- Chassis and dirt pan of a round pool-floor robot; 40,000 a year. Chlorinated water, sun.
- Datum: pool floor z=0, robot's axis x=y=0, travel along y. Items marked * repeat after a half turn.
- Top shell: 350 mm across, 3 mm wall, lands at z=59, one way round only, by a key at (0,−171), 1.8 along x and 4.8 along y.
- Four latches, 26 wide: 3.5 mm pins at radius 169, z=43.5, 45° off travel; 20 N each.
- Filter rim, radius 165, squeezes a 4×3 sponge strip to z=56. A lug* 10 wide at y=0 reaches out to x=171 and down to z=60.2, and clocks the filter.
- Wheels 40×16 in forks with 8 mm spigots and 5 mm pegs 20 mm away toward +y. (0,−143)*: swings 3–43°, seat z=51, held up by a 12×16 wave spring, 2.4 high on a 0.5 shim. (140,0) and (−140,0): fixed, seat z=50.2.
- Brush holder* 109×8, 5 deep, at (−32.5,−102); two 2.9 tapping screws from below, at (−68.5,−89) and (3.5,−89).
- Intake flap* 110×34, three holes 44 apart, centred (40,−54), over the dirt inlet.
- Drain valve* at (78,28): 38 mm disc below, 4 mm stem, 47 mm screen above.
- Two steel plates 116×38×6 at (−20,23), kept dry.

The tray carries every wheel and holds the dirt, so I make it one ASA moulding with 3 mm walls; ASA stands the sun. Its floor runs 8 mm above the pool's.

Four notches in the rim take the wheels. The fixed forks sit on 0.8 mm pads with a round hole for the peg. The swinging forks' pegs run in arc slots, whose ends are the steering stops.

Each inlet is a 100 × 16 mm passage with a wall that rises 16 mm above the inside floor, so settled sand stays in when the flap shuts. The drains lie in weirs that carry their screens 7 mm up, for the same reason.

A walled pocket holds the steel and leaves a flat rim for a welded cover. A tongue inside the rim centres the shell, and a single notch keys it.

Two lugs, about 3.1 mm thick at the pin, carry each latch: 20/(2 × 3.5 × 3.1) = 0.9 MPa. Their cross holes need four slides in the mould.

CAD program (CadQuery, mm):

```python
"""Tray."""

from math import atan2, cos, hypot, radians, sin, tan
import cadquery as cq

WALL = 3
DRAFT = 1
BOSS_D, PILOT_D, CLEAR_D = 6.5, 2.3, 3.3  # for 2.9 tapping screws
PRESS = 0.04
BODY_R, SEAM_Z = 175, 59
FLOOR_Z, FLOOR_R = 8, 126
BAND_R, BAND_Z = 159, 40
FLANGE_R, ROOF_Z = 168, 51
NOTCH_Y, NOTCH_HALF, NOTCH_KNEE, NOTCH_FLARE, NOTCH_BLEND = 110, 19, 45, (60, 148), 1.5
MOUTH_X, MOUTH_Y, MOUTH_L, MOUTH_W, MOUTH_Z, MOUTH_WALL = 40, 70, 100, 16, 27, 2.5  # each mouth lies beside its brush, so that the leading one is open
CLAMP_Y, CLAMP_PITCH, CLAMP_COLLAR_D, CLAMP_GRIP = 54, 44, 5.3, 1.25
KEY_T, KEY_R, FILTER_LUG_W, FILTER_LUG_R, FILTER_LUG_Z = 2.4, 171, 10, 171, 60.2
DRAIN_AT = (78, 28)
DRAIN_RING = 11.5
DRAIN_HOLE = 9
DRAIN_STEM = 4
WEIR_BORE, WEIR_Z, SCREEN_D = 43, 18, 47
BALLAST_AT = (-20, 23)
BALLAST_L = 116
BALLAST_W = 38
BALLAST_R = 6
POCKET_PLAY = 0.7
POCKET_WALL = 2
POCKET_Z = 24.8
BRUSH_X, BRUSH_Y, BRUSH_L = -32.5, 102, 105
TROUGH_W = 8
TROUGH_Z = 13
BRUSH_EAR_X = 36
BRUSH_EAR_Y = 89
END_WHEEL_Y = 143
SIDE_WHEEL_X = 140
FORK_HALF = 13
CHEEK_R = 14.5
LOBE_Y = 20
LOBE_R = 7
ROCK, TOE, STEER = 0.8, 3, 40
FORK_TOP = ROOF_Z - ROCK
SPIGOT_D = 8
FORK_PEG_D = 5
FORK_COLLAR_D = 11.6
SHIM_T = 0.5
WAVE_GAP = 2.4
WAVE_LIFT = 0.3
SPIGOT_L = WALL + SHIM_T + WAVE_GAP
LATCH_ANGLES = (45, 135, 225, 315)
LATCH_T = 3.1
HINGE_R = 169
HINGE_Z = 43.5
LATCH_PIN_D = 3.5
LUG_IN, LUG_OUT = 13.3, 16.7


def spun(angle):
    """A turn about z."""
    return cq.Location((0, 0, 0), (0, 0, 1), angle)


BOTH_ENDS = [spun(0), spun(180)]
AT_NOTCHES = [spun(angle) for angle in (0, 90, 180, 270)]
AT_LATCHES = [spun(angle) for angle in LATCH_ANGLES]
AT_END_PIVOTS = [end * cq.Location((0, -END_WHEEL_Y, 0)) * spun(TOE) for end in BOTH_ENDS]
AT_SIDE_PIVOTS = [cq.Location((SIDE_WHEEL_X, 0, 0)), cq.Location((-SIDE_WHEEL_X, 0, 0))]
AT_DRAINS = [end * cq.Location((*DRAIN_AT, 0)) for end in BOTH_ENDS]
AT_CLAMP_SCREWS = [end * cq.Location((MOUTH_X + CLAMP_PITCH * k, -CLAMP_Y, 0)) for end in BOTH_ENDS for k in (-1, 0, 1)]
AT_BRUSH_SCREWS = [end * cq.Location((BRUSH_X + BRUSH_EAR_X * k, -BRUSH_EAR_Y, 0)) for end in BOTH_ENDS for k in (-1, 1)]


def placed(piece, places):
    """Copies of a piece, one at each place."""
    return cq.Workplane("XY").newObject([solid.moved(place) for place in places for solid in piece.solids().vals()])


def outline(points, plane="XY"):
    """A closed outline through the points; a pair (through, to) is an arc."""
    here = points[0]
    path = cq.Workplane(plane).moveTo(*here)
    for step in points[1:]:
        if isinstance(step[0], tuple):
            path = path.threePointArc(*step)
            here = step[1]
        elif step != here:
            path = path.lineTo(*step)
            here = step
    return path.close()


def oblong(length, width, z=0, radius=0, at=(0, 0)):
    """A rectangle at height z, with sharp or round corners."""
    plan = cq.Sketch().rect(length, width)
    if radius:
        plan = plan.vertices().fillet(radius).reset()
    return cq.Workplane("XY", origin=(*at, z)).placeSketch(plan)


def turn(points):
    """Revolves a profile of (r, z) about z."""
    return outline(points, "XZ").revolve(360, (0, 0), (0, 1))


def peg(d, root, tip, angle=DRAFT):
    """A post or cored hole along z, d across at its root and narrowing to its tip."""
    height, base = abs(tip - root), cq.Vector(0, 0, min(root, tip))
    if not angle:
        return cq.Workplane(obj=cq.Solid.makeCylinder(d / 2, height, base))
    small = d - 2 * height * tan(radians(angle))
    low, high = (d, small) if tip > root else (small, d)
    return cq.Workplane(obj=cq.Solid.makeCone(low / 2, high / 2, height, base))


def bore(d, start, end, angle=0):
    return peg(d, start, end, angle)


def pilot(mouth, bottom):
    """The hole of a 2.9 tapping screw, with its lead-in."""
    lead_in = bore(PILOT_D + 0.9, mouth, mouth + (0.5 if bottom > mouth else -0.5), 45)
    return bore(PILOT_D + 0.1, mouth, bottom, 0.55).union(lead_in)


def drafted(sketch, height, angle=DRAFT):
    """A prism that narrows away from its sketch, in either direction."""
    return sketch.extrude(height, taper=angle)


def rib(length, thickness, root, tip, at=(0, 0)):
    """A rib along x."""
    return drafted(oblong(length, thickness, root, at=at), tip - root, 0.6)


def roots(piece, z):
    """The edges where walls, ribs and bosses stand on the face at height z, less the ends of screw holes."""
    level = piece.edges().filter(lambda edge: all(abs(edge.positionAt(t).z - z) < 0.01 for t in (0, 0.5, 1)))
    return level.filter(lambda edge: not edge.IsClosed() or edge.Length() > 4 * PILOT_D)


def cross_hole(d, y, z, x0, x1):
    return cq.Workplane("YZ", origin=(x0, y, z)).circle(d / 2).extrude(x1 - x0)


def wheel_notch(grow):
    x, y = NOTCH_FLARE
    shift = grow * tan(atan2(y - NOTCH_Y, NOTCH_KNEE - NOTCH_HALF) / 2)
    side = [(NOTCH_HALF + shift, grow - NOTCH_Y), (NOTCH_KNEE + shift, grow - y), (x + grow, grow - y), (x + grow, -BODY_R - grow)]
    points = [*[(-across, along) for across, along in side], *reversed(side)]
    knees = cq.selectors.BoxSelector((1 - x, -y - 1, -1), (x - 1, grow - y + 1, 1))
    plan = (
        cq.Sketch()
        .polygon([*points, points[0]])
        .vertices(knees)
        .fillet(20 - grow)
        .reset()
        .vertices(">Y")
        .fillet(14 + grow)
        .reset()
    )
    return drafted(cq.Workplane("XY", origin=(0, 0, FLOOR_Z - 2)).placeSketch(plan), ROOF_Z + grow - FLOOR_Z + 2)


def tray_body(inset):
    """The tray's outer form, or the room that lies a wall inside it."""
    w = inset
    body = turn([(0, FLOOR_Z + w), (FLOOR_R - 0.4 * w, FLOOR_Z + w), ((143.5 - 0.7 * w, 22.8 + 0.7 * w), (BAND_R - 0.4 - w, BAND_Z + 0.4 * w)),
                 (BAND_R - w, ROOF_Z + w), (FLANGE_R - 0.4 * w, ROOF_Z + w), (BODY_R - 1.3 * w, SEAM_Z), (BODY_R - 1.3 * w, SEAM_Z + w), (0, SEAM_Z + w)])
    body = body.cut(placed(wheel_notch(w), AT_NOTCHES))
    if not w:
        bowl = body.faces().filter(lambda face: face.BoundingBox().zmax < BAND_Z + 0.1)
        body = bowl.edges().filter(lambda edge: edge.geomType() == "BSPLINE").fillet(NOTCH_BLEND)
    trough = drafted(oblong(BRUSH_L + 4.4 + 2 * w, TROUGH_W + 0.4 + 2 * w, FLOOR_Z - 1, at=(BRUSH_X, -BRUSH_Y)), TROUGH_Z + w - FLOOR_Z + 1)
    return body.cut(placed(trough, BOTH_ENDS))


def latch_lugs():
    front = BODY_R + LATCH_T
    lugs = (
        cq.Workplane("XY", origin=(0, -HINGE_R, SEAM_Z))
        .rarray(LUG_IN + LUG_OUT, 1, 2, 1)
        .rect(LUG_OUT - LUG_IN, 30)
        .extrude(-24, taper=0.6)
    )
    side = outline([(-163.5, SEAM_Z), (-164, HINGE_Z), ((-165.4, HINGE_Z - 3.4), (-HINGE_R, HINGE_Z - 4.8)), (4.8 - front, HINGE_Z - 4.8),
                    ((1.6 - front, HINGE_Z - 3.4), (0.3 - front, HINGE_Z)), (-front, SEAM_Z)], "YZ")
    return lugs.intersect(side.extrude(LUG_OUT + 1, both=True))


def mouth(grow):
    """The passage of an intake mouth, or its raised wall."""
    root = FLOOR_Z + 1 if grow else FLOOR_Z
    return drafted(oblong(MOUTH_L + 2 * grow, MOUTH_W + 2 * grow, root, 3 + grow, (MOUTH_X, -MOUTH_Y)), MOUTH_Z - root)


def pocket_plan(grow, z, at=(0, 0)):
    """The outline of the ballast's pocket at its mouth."""
    grow += POCKET_PLAY
    return oblong(BALLAST_L + 2 * grow, BALLAST_W + 2 * grow, z, BALLAST_R + grow, at)


def fork_plan(z):
    """A fork's bridge, seen from above."""
    rear = LOBE_Y + LOBE_R
    return oblong(2 * FORK_HALF, rear + CHEEK_R, z, at=(0, (rear - CHEEK_R) / 2))


def steer_slot():
    """The arc slot of an end fork's peg."""
    near, far = LOBE_Y - (FORK_PEG_D + 0.3) / 2, LOBE_Y + (FORK_PEG_D + 0.3) / 2
    start, end = 90.4, 90 + STEER - 0.4
    middle = (start + end) / 2

    def polar(r, angle):
        return r * cos(radians(angle)), r * sin(radians(angle))

    return (
        cq.Workplane("XY", origin=(0, 0, ROOF_Z))
        .moveTo(*polar(far, start))
        .threePointArc(polar(far, middle), polar(far, end))
        .tangentArcPoint(polar(near, end), relative=False)
        .threePointArc(polar(near, middle), polar(near, start))
        .tangentArcPoint(polar(far, start), relative=False)
        .close()
        .extrude(WALL)
    )


def on_open_floor(edge):
    """Whether an edge lies clear of the notches, the troughs and the rim of the floor."""
    middle = edge.positionAt(0.5)
    return abs(middle.x) < NOTCH_Y - 12 and abs(middle.y) < MOUTH_Y + MOUTH_W and hypot(middle.x, middle.y) < FLOOR_R - 3


floor, lip = FLOOR_Z + WALL, BODY_R - WALL - 0.3
tray = tray_body(0).union(placed(latch_lugs(), AT_LATCHES)).cut(tray_body(WALL))
# tongue that centres the shell
tray = tray.union(turn([(lip - 2.4, SEAM_Z - 2.6), (lip, SEAM_Z - 0.8), (lip - 0.1, SEAM_Z + 2.8), (lip - 0.8, SEAM_Z + 3.5), (lip - 2.2, SEAM_Z + 3.5)]))
# notches that let the top half on one way only, and keep the filter's ribs off the forks' screws
tray = tray.cut(drafted(oblong(KEY_T + 1.8, 8, SEAM_Z + 4, at=(0, -KEY_R)), -3.8, 10))
filter_notch = drafted(oblong(8, FILTER_LUG_W + 2, SEAM_Z + 4, at=(FILTER_LUG_R, 0)), FILTER_LUG_Z - SEAM_Z - 4.8, 10)
tray = tray.cut(placed(filter_notch, BOTH_ENDS))
tray = tray.cut(placed(cross_hole(LATCH_PIN_D - PRESS, -HINGE_R, HINGE_Z, -LUG_OUT, LUG_OUT), AT_LATCHES))
# intake mouths and the bosses of their flaps
tray = (
    tray.union(placed(mouth(MOUTH_WALL), BOTH_ENDS))
    .union(placed(rib(2 * CLAMP_PITCH, 2, floor - 1, MOUTH_Z, (MOUTH_X, -CLAMP_Y)), BOTH_ENDS))
    .cut(placed(mouth(0), BOTH_ENDS))
    .union(placed(peg(BOSS_D + 0.5, floor - 1, MOUTH_Z), AT_CLAMP_SCREWS))
    .union(placed(peg(CLAMP_COLLAR_D, MOUTH_Z, MOUTH_Z + CLAMP_GRIP, 0), AT_CLAMP_SCREWS))
    .cut(placed(bore(CLEAR_D, MOUTH_Z, MOUTH_Z + CLAMP_GRIP), AT_CLAMP_SCREWS))
    .cut(placed(pilot(MOUTH_Z, floor), AT_CLAMP_SCREWS))
)
# the ballast's pocket
tray = tray.union(drafted(pocket_plan(POCKET_WALL + 0.15, floor - 1, BALLAST_AT), POCKET_Z - floor + 1, 0.6))
tray = tray.cut(drafted(pocket_plan(0, POCKET_Z, BALLAST_AT), floor - POCKET_Z, 0.6))
# drains: each lies in a weir that keeps the settled sand back and carries a screen
tray = (
    tray.union(placed(peg(SCREEN_D + 2.6, floor - 1, WEIR_Z + 1), AT_DRAINS))
    .cut(placed(bore(WEIR_BORE, WEIR_Z + 1, floor, DRAFT), AT_DRAINS))
    .cut(placed(bore(SCREEN_D + 0.4, WEIR_Z, WEIR_Z + 1), AT_DRAINS))
)
tray = roots(tray, floor).filter(on_open_floor).fillet(0.6)
drain = (
    cq.Workplane("XY", origin=(0, 0, FLOOR_Z))
    .circle(DRAIN_STEM / 2)
    .polarArray(DRAIN_RING, 0, 360, 6)
    .circle(DRAIN_HOLE / 2)
    .extrude(WALL)
)
tray = tray.cut(placed(drain, AT_DRAINS))
# brush bosses
tray = tray.union(placed(peg(BOSS_D + 0.3, floor - 1, FLOOR_Z + 10.5), AT_BRUSH_SCREWS))
tray = tray.cut(placed(pilot(FLOOR_Z, FLOOR_Z + 8.5), AT_BRUSH_SCREWS))
# the side forks are pegged straight and screwed tight, each on a pad
tray = (
    tray.union(placed(drafted(fork_plan(FORK_TOP), ROCK + 0.5, 0), AT_SIDE_PIVOTS))
    .union(placed(peg(FORK_COLLAR_D, ROOF_Z + 1, FORK_TOP + SPIGOT_L), AT_SIDE_PIVOTS))
    .cut(placed(bore(SPIGOT_D + 0.35, FORK_TOP + SPIGOT_L, FORK_TOP, 0.55), AT_SIDE_PIVOTS))
    .cut(placed(bore(FORK_PEG_D + 0.3, FORK_TOP, ROOF_Z + WALL), [pivot * cq.Location((0, LOBE_Y, 0)) for pivot in AT_SIDE_PIVOTS]))
)
# the end forks' pegs run in arc slots; a collar takes side loads and keeps the wave spring from being crushed
tray = (
    tray.union(placed(peg(FORK_COLLAR_D, ROOF_Z + 1, ROOF_Z + SPIGOT_L - WAVE_LIFT), AT_END_PIVOTS))
    .cut(placed(bore(SPIGOT_D + 0.35, ROOF_Z + SPIGOT_L - WAVE_LIFT, ROOF_Z, 0.55), AT_END_PIVOTS))
    .cut(placed(steer_slot(), AT_END_PIVOTS))
)

result = tray
```
